Design the shaft of a hydraulic motor that also acts as its rotary valve, running in a 40 mm iron bore. From the shaft's rear end, oil is supplied at 49 mm (A) and 18 mm (B) through 10 mm holes, and seven 5.5 mm windows at 33.5 mm must see A and B in turn, six times each per turn; a link with a 12-tooth spline, module 1.75 and 25°, drives it at 53.8 mm, tilted 2°. A thrust washer of 30 mm bore seats at 74.25 mm, seals run on 28 mm from about 84 to 107 mm, and a 1 inch hub with a Woodruff 808 key at 132 mm ends at 149.5 mm with a 1/4-20 UNC thread. Loads are 208 N·m, 3 kN sideways at the key, 3.7 kN outward and 200 bar; 5,000 are made a year, without a gear shaper.

One piece has to be valve, journal and drive, so I turn it from 20MnCr5 bar, then carburise and grind it: hard outside for the iron bore and the seals, tough inside.

The spool is 39.97 mm across. Two grooves down to 33 mm collect the oil of A and B, and twelve slots 4.8 mm wide open to them in turn. The land between two slots is 5.63 mm, so it just shuts a 5.5 mm window.

The inside is hollowed to 27 mm for the tilting link. That leaves 3 mm of wall under the grooves, where 200 bar gives 20 × 16.5 / 3 = 110 MPa. Without a shaper the blind spline is broached, so there are 3 mm of chip room behind it. Its tooth spaces are set 15° off the slots to time the valve.

A rounded 27° cone lifts the seals' lips onto the 28 mm journal. A cross hole and an 8 mm bore lead seal leakage to the rear.

The part in CadQuery (millimetres):

```python
"""Output shaft."""

from math import acos, cos, degrees, pi, radians, sin, tan
import cadquery as cq

CHAMBERS = 7
LOBES = CHAMBERS - 1
EDGE = 0.5
BLEED_H = 1
HOUSING_L = 89.5
BORE = 40  # valve sleeve and plain bearing in one: the spool runs on an oil film, on the lands outside its galleries
VALVE_Z = 33.5
FLANGE_T = 15
PILOT_H = 3
SPIGOT_L = 7
SHAFT_D, SHAFT_OUT = 25.4, 42  # 1 inch straight keyed
JOURNAL_D, JOURNAL_OUT = 28, 0.3
CONE_H, CONE_R = 2.6, 2  # 27 degrees with rounded edges: the seals' lips ride up it
SPOOL_D = BORE - 0.03
KEY_W = 6.35
KEY_D = 25.4
KEYSEAT_H = 8.35
KEY_FROM_END, END_SINK = 17.5, 8
END_D = 6.35
END_DRILL = 5.1
END_THREAD = 13
END_DEPTH = 15.5
END_PLAY = 0.25  # 0.12 to 0.5 over the tolerances of housing, spigot, spool and thrust bearing
THRUST_BORE = 30
THRUST_WASHER_T = 3
THRUST_CAGE_T = 2
STEP_D, STEP_H = THRUST_BORE - 0.02, 5.5
GALLERY_D, GALLERY_W, GALLERY_SPACING = 33, 10, 31
SLOT_W, SLOT_CUTTER = 4.8, 20  # the land between two slots laps a window by 0.07 a side
SLOT_RUN = (GALLERY_SPACING - GALLERY_W) / 2
VENT_D, VENT_CROSS_D, VENT_Z = 8, 3, 81.5  # leads leakage from the shaft seal to the rear
NOTCH_W = 4  # across the rear end: lets it out round the spool, where the housing drains it
HOLLOW_D, HOLLOW_L = 27, 61
SOCKET_FROM, SOCKET_TO = 49, 58  # the inside spline
TEETH, MODULE, SHIFT = 12, 1.75, 0.3
PRESSURE_ANGLE = 25  # such splines have 30, which no hob here cuts
SOCKET_MINOR, SOCKET_MAJOR, SOCKET_PLAY = 20, 25.2, 0.15  # the link's tilt takes up this play
PILOT_TOP = FLANGE_T + PILOT_H
SPOOL_L = HOUSING_L - SPIGOT_L - 2 * THRUST_WASHER_T - THRUST_CAGE_T - END_PLAY
JOURNAL_END = HOUSING_L + PILOT_TOP + JOURNAL_OUT
SHAFT_L = HOUSING_L + PILOT_TOP + SHAFT_OUT
KEY_CENTRE = (SHAFT_D / 2 - KEYSEAT_H + KEY_D / 2, 0, SHAFT_L - KEY_FROM_END)
GALLERIES = [VALVE_Z + GALLERY_SPACING / 2, VALVE_Z - GALLERY_SPACING / 2]
TIMING = 90 / LOBES  # from the key and the first slot to a tooth space of the inside spline: oil at A turns the shaft clockwise, seen from its end


def polar(radius, angle):
    return radius * cos(radians(angle)), radius * sin(radians(angle))


def turned(*points):
    """Revolves an outline of (radius, z) about z."""
    return cq.Workplane("XZ").polyline(points).close().revolve()


def blind_hole(diameter, depth):
    """A drilled hole with its 118 degree point, down from the origin."""
    point = diameter / 2 / tan(radians(59))
    return turned((0, 0), (0, -depth - point), (diameter / 2, -depth), (diameter / 2, 0))


def spline_flank(root, tip, backlash=0, points=3):
    """Points of an involute flank, as radius and angle from the middle of the tooth."""
    pitch, base = MODULE * TEETH, MODULE * TEETH * cos(radians(PRESSURE_ANGLE))
    involute = lambda d: tan(acos(base / d)) - acos(base / d)
    thickness = MODULE * (pi / 2 + 2 * SHIFT * tan(radians(PRESSURE_ANGLE))) - backlash
    start = max(root, base)
    diameters = [start + (tip - start) * k / (points - 1) for k in range(points)]
    return [(d / 2, degrees(thickness / pitch + involute(pitch) - involute(d))) for d in diameters]


def spline_outline(root, tip, backlash=0):
    flank = spline_flank(root, tip, backlash)
    foot_r, foot_angle = flank[0]
    outline = cq.Workplane("XY").moveTo(*polar(foot_r, -foot_angle))
    for k in range(TEETH):
        middle = k * 360 / TEETH
        lower = [polar(r, middle - a) for r, a in flank]
        upper = [polar(r, middle + a) for r, a in reversed(flank)]
        outline = (
            outline.threePointArc(lower[1], lower[2])
            .threePointArc(polar(tip / 2, middle), upper[0])
            .threePointArc(upper[1], upper[2])
            .threePointArc(polar(foot_r, middle + 180 / TEETH), polar(foot_r, middle + 360 / TEETH - foot_angle))
        )
    return outline.close()


spool, journal, end = SPOOL_D / 2, JOURNAL_D / 2, SHAFT_D / 2
cone_top = JOURNAL_END + CONE_H
shaft = turned(
    (0, 0), (spool - EDGE, 0), (spool, 1),
    (spool, SPOOL_L - 1), (spool - EDGE, SPOOL_L), (STEP_D / 2, SPOOL_L), (STEP_D / 2, SPOOL_L + STEP_H - 1),
    (journal, SPOOL_L + STEP_H), (journal, JOURNAL_END), (end, cone_top),
    (end, SHAFT_L - 1), (end - 1, SHAFT_L), (0, SHAFT_L),
)
# The lead-in from the keyed end up to the seal journal: a round, a cone and a round
shaft = shaft.edges(cq.selectors.BoxSelector((-1, -1, JOURNAL_END - 0.1), (1, 1, cone_top + 0.1))).fillet(CONE_R)
shaft = shaft.cut(
    cq.Workplane("XZ")
    .pushPoints([(spool, z) for z in GALLERIES])
    .rect(SPOOL_D - GALLERY_D, GALLERY_W)
    .revolve()
)

# Twelve valve slots, open to gallery A and to gallery B in turn
for k in range(2 * LOBES):
    side = -1 if k % 2 else 1
    slot = (
        cq.Workplane("XZ")
        .pushPoints([((GALLERY_D + SLOT_CUTTER) / 2, VALVE_Z + side * SLOT_RUN / 2)])
        .slot2D(SLOT_RUN + SLOT_CUTTER, SLOT_CUTTER, 90)
        .extrude(SLOT_W / 2, both=True)
    )
    shaft = shaft.cut(slot.rotate((0, 0, 0), (0, 0, 1), k * 180 / LOBES))

# Room for the link, its spline, and chip room behind that
hollow, minor = HOLLOW_D / 2, SOCKET_MINOR / 2
shaft = shaft.cut(
    turned((0, 0), (hollow + EDGE, 0), (hollow, EDGE), (hollow, SOCKET_FROM - 2), (minor, SOCKET_FROM), (minor, SOCKET_TO),
           (hollow, SOCKET_TO), (hollow, HOLLOW_L), (0, HOLLOW_L))
)
socket = spline_outline(SOCKET_MINOR, SOCKET_MAJOR, -SOCKET_PLAY).extrude(SOCKET_TO)
shaft = shaft.cut(socket.rotate((0, 0, 0), (0, 0, 1), TIMING))

shaft = shaft.cut(blind_hole(VENT_D, VENT_Z + VENT_CROSS_D / 2).rotate((0, 0, 0), (1, 0, 0), 180))
shaft = shaft.cut(cq.Workplane("XZ", origin=(0, 0, VENT_Z)).circle(VENT_CROSS_D / 2).extrude(-JOURNAL_D))
shaft = shaft.cut(cq.Workplane("XY").box(BORE, NOTCH_W, BLEED_H, centered=(True, True, False)))
shaft = shaft.cut(cq.Workplane("XZ", origin=KEY_CENTRE).circle(KEY_D / 2).extrude(KEY_W / 2, both=True))
shaft = shaft.faces(">Z").workplane().cskHole(END_D, END_SINK, 90, depth=END_THREAD)
shaft = shaft.cut(blind_hole(END_DRILL, END_DEPTH).translate((0, 0, SHAFT_L)))

result = shaft
```
